On the painted front of a power supply, five 3 mm status lamps stand in a column at 5.1 mm pitch, in a slot 4 mm wide and 24.4 mm high, with their tips 0.2 mm in front of the panel. We need a facing, 300 a year, that hides the slot and two 4.2 mm standoff heads, shows each lamp separately and leaves room at the right for the lamps' names. From the middle lamp, the heads lie 22 mm to the right, one 10 mm below and one 16 mm above, and the panel's flat face ends 12.6 mm to the left; the room is clean and dry, and nothing loads the facing.

The facing covers two standoff heads and turns one slot into five separate lights. A polycarbonate film with adhesive on its back does this without screws. It is cut flat by laser, so it needs no tool at 300 a year.

The film is 0.25 mm thick, just more than the 0.2 mm by which the lamps stand out, so their tips don't project. Each lamp has its own 3.3 mm window, 0.15 mm clear all round, and 1.8 mm of film remains between windows.

The outline is 51 × 35.5 mm. Its left edge is 11.5 mm from the lamps, which keeps it 1.1 mm short of the panel's bend, where it would start to lift. At the top it covers the upper standoff head with 2.65 mm to spare. To the right of the windows 37.8 mm stays free for names. The corners have a 3 mm radius, because a sharp corner peels first.

The part in OpenSCAD (millimetres):

```openscad
// Status overlay, seen from the front. The origin is the middle of its back, and the middle lamp is at (-14, -3).
// OVERLAY_AT, LAMP_X and LAMP_Z count from the middle of the case's width and from its underside.

$fn = 96;

FILM_T = 0.25;
OVERLAY_AT = [-181.5, 141];
OVERLAY_SIZE = [51, 35.5];
LAMP_X = -195.5;
LAMP_Z = 138;
LAMP_PITCH = 5.1;
LAMP_WINDOW = 3.3;
CORNER_R = 3;

function grid(dx, dy, nx = 2, ny = 2, at = [0, 0]) = [
    for (j = [0 : ny - 1], i = [0 : nx - 1])
        [at[0] + (i - (nx - 1) / 2) * dx, at[1] + (j - (ny - 1) / 2) * dy]
];

LAMPS = grid(0, LAMP_PITCH, 1, 5, [LAMP_X - OVERLAY_AT[0], LAMP_Z - OVERLAY_AT[1]]);

// A flat piece with round corners and holes of diameter d at the given places.
module plate(size, t, radius, d, places) {
    linear_extrude(height = t)
        difference() {
            offset(r = radius)
                square([size[0] - 2 * radius, size[1] - 2 * radius], center = true);
            for (p = places)
                translate(p)
                    circle(d = d);
        }
}

plate(OVERLAY_SIZE, FILM_T, CORNER_R, LAMP_WINDOW, LAMPS);
```
